Design the deck panel that closes the bay between two container seats on a carrier's frame. Datum: the panel's middle, x across, y along.

Neighbouring deck panels, 12 mm thick, end at y = ±595 and must continue flush. Two girder webs, each 12 mm, run below at x = ±450, and the panel is their top flange: it takes up to 380 kN of compression or 480 kN of tension along y. A cross plate between the girders and a cross bracket outboard of each meet it from below at y = 37. Sloping guides stand on the panel at x = ±1,231 to ±1,240, and the brackets behind them begin at x = ±1,260.

A container sensor with an M24 × 1.5 stud, 27 mm long, goes at (0, 500). No container rests here, but people walk on it in the rain. We build 60 a year.

The panel is a plain rectangle, 2,520 × 1,190 mm, laser-cut from S355. It is 12 mm thick so that the butt joints to its neighbours are flush on both faces and the girders' top flange runs on without a step.

Strength doesn't decide the thickness: 480 kN over 2,520 × 12 mm is 16 MPa. Between the webs the panel spans 888 mm, and even without the cross plate's help a 12 mm plate of that width buckles only at roughly 140 MPa; outboard, the guides hold the edges. So no stiffeners are needed.

The width ends at the brackets, which leaves 20 mm of deck outside each guide's foot for a weld. The sensor's stud screws straight into the plate: 12 mm gives eight turns of the 1.5 mm thread, so it needs no boss. That hole is drilled and tapped in a jig, and plugged while the welded frame is painted.

People walk here in the rain, when smooth painted steel is slippery. So the whole top between the guides gets a non-slip coat, paint strewn with 0.5 to 1 mm grit. It goes on with the frame's paint and leaves a 70 mm circle round the sensor's hole free of grit, so that the sensor sits flat.

CAD program (OpenSCAD, mm):

```openscad
// Bay deck.

$fn = 96;

deck_t = 12;
deck_half = 1260;
frame_end = 6860;
seat_y = [0, 2926, 5992];  // ISO 668 corner fittings: 5853, 8918 and 11985 apart
deck_panel = 2 * (frame_end - seat_y[2]);
load_sensor_at = [0, 500];  // the top's non-slip coat leaves a circle of 70 free of grit here
stud_d = 24;
length = seat_y[1] - deck_panel;
taps = [load_sensor_at];
thread = stud_d;

translate([0, 0, -deck_t])
    linear_extrude(deck_t)
        difference() {
            square([2 * deck_half, length], center = true);
            for (at = taps)
                translate(at) circle(d = thread);
        }
```
